Each of the drone's four arms has a position light on its underside, and this piece is its window. It should hide two small white lamps behind an even glow and also hold their circuit board.

Take the inner face of the arm's 1.0 mm thick cover as datum, at the centre of an oval opening of 16.8 x 7.0 mm. The board is 24 x 5 x 0.8 mm, with 1.4 mm holes 20 mm apart along its length; its lamps face the opening. When the arm is closed, stops inside it come down to 2.55 mm above the datum and press on the board's back. The stop over the outer hole has a 1.5 mm bore; the other stands 3.2 mm from the inner hole, toward the board's middle, and leaves that hole free. There is room for 26 x 10 mm on the cover.

The arm lands on floors and grass, so the window gets scratched and knocked. Yearly need: 400,000.

I mould this in milky polycarbonate: it scatters the light and takes knocks.

The oval is 16.6 x 6.8 mm, 0.1 mm smaller than its opening on every side, and stands 0.1 mm proud of the cover. A flange 0.8 mm wider all round stops it from falling through. Behind the face the oval is hollow, which keeps its wall at 1.15 mm and gives the lamps 1.7 mm of depth.

The flange runs out into a bar 24 mm long with a 1.3 mm pin at each end, 20 mm apart, for the board's holes. Collars hold the board 0.6 mm off the flange. Flange, collar and board add up to 1.15 + 0.6 + 0.8 = 2.55 mm, so closing the arm traps lens and board together, with no screw or glue.

The part in build123d (millimetres):

```python
"""Arm lens."""

import math
from build123d import *

WALL = 1.0
GLAZE = 1.15
DRAFT, RIB_DRAFT = 2, 0.75
GAP = 0.1
BOARD = 0.8  # thickness of the light board
LENS = (16.6, 6.8)
LENS_FLANGE = 0.8
LIGHT, LIGHT_PINS, LIGHT_STAND = (24, 5), 20, 0.6  # light board, the pitch of its holes and its height over the lens


def slope(degrees):
    return math.tan(math.radians(degrees))


def pairs(places):
    return [(s * p[0], *p[1:]) for p in places for s in (-1, 1)]


def rect(x0, x1, y0, y1, r=0):
    return [(x0, y0, r), (x1, y0, r), (x1, y1, r), (x0, y1, r)]


def centred(x, y, long, wide, r=0):
    return rect(x - long / 2, x + long / 2, y - wide / 2, y + wide / 2, r)


def outline(corners, z=0, inset=0, plane=Plane.XY):
    """A sketch through corners (x, y, radius), moved in by inset, at height z over the plane."""
    if sum(a[0] * b[1] - b[0] * a[1] for a, b in zip(corners, [*corners[1:], corners[0]])) < 0:
        corners = corners[::-1]
    points, bends = [Vector(c[0], c[1], z) for c in corners], []
    for k, corner in enumerate(corners):
        a, b = (points[k] - points[k - 1]).normalized(), (points[(k + 1) % len(points)] - points[k]).normalized()
        turn = math.atan2(a.cross(b).Z, a.dot(b))
        tip = points[k] + Vector(-a.Y - b.Y, a.X + b.X) * (inset / (1 + a.dot(b)))
        radius = max(corner[2] - inset * math.copysign(1, turn), 0.25) if len(corner) > 2 and corner[2] else 0
        reach = radius * math.tan(abs(turn) / 2)
        bends.append((tip - a * reach, a, tip + b * reach))
    edges = []
    for (start, way, end), following in zip(bends, [*bends[1:], bends[0]]):
        if (end - start).length > 1e-6:
            edges.append(Edge.make_tangent_arc(start, way, end))
        if (following[0] - end).length > 1e-6:
            edges.append(Edge.make_line(end, following[0]))
    return Face(Wire(edges)).moved(plane.location)


def stack(corners, levels, mode=Mode.ADD, plane=Plane.XY):
    """Feature: one outline lofted through levels (z, inset)."""
    loft([outline(corners, z, inset, plane) for z, inset in levels], ruled=True, mode=mode)


def drafted(corners, z0, z1, inset=0, draft=DRAFT, mode=Mode.ADD, plane=Plane.XY):
    """Feature: an outline at z0, extruded to z1 and narrowing by the draft (widening, if that is negative)."""
    if draft:
        stack(corners, [(z0, inset), (z1, inset + abs(z1 - z0) * slope(draft))], mode, plane)
    else:
        extrude(outline(corners, z0, inset, plane), z1 - z0, dir=plane.z_dir, mode=mode)


def pegs(places, d, z0, z1, draft=RIB_DRAFT, mode=Mode.ADD, plane=Plane.XY):
    """Feature: round bosses or cored holes, d across at z0 and narrowing to z1 by the draft."""
    radii = (d / 2, d / 2 - abs(z1 - z0) * slope(draft))
    with Locations(*[plane.location * Pos(p[0], p[1], (z0 + z1) / 2) for p in places]):
        if draft:
            Cone(*(radii if z1 > z0 else radii[::-1]), abs(z1 - z0), mode=mode)
        else:
            Cylinder(d / 2, abs(z1 - z0), mode=mode)


size = LENS
proud = WALL + GAP
stand = LIGHT_STAND

oval, pins = centred(0, 0, *size, size[1] / 2), pairs([(LIGHT_PINS / 2, 0)])
with BuildPart() as window:
    drafted(oval, 0, GLAZE, -LENS_FLANGE, 0)
    drafted(centred(0, 0, LIGHT[0], 3.6, 0.5), 0, GLAZE, draft=0)
    stack(oval, [(0, 0), (-proud + 0.4, 0.03), (-proud, 0.45)])
    drafted(oval, GLAZE + GAP, GLAZE - proud, GLAZE, 0, Mode.SUBTRACT)
    low = GLAZE if size[0] < LIGHT_PINS else GLAZE - proud
    pegs(pins, 2.6, GLAZE + stand, low, -RIB_DRAFT)
    pegs(pins, 1.3, GLAZE + stand, GLAZE + stand + BOARD + 0.8, 0)

result = window.part
```
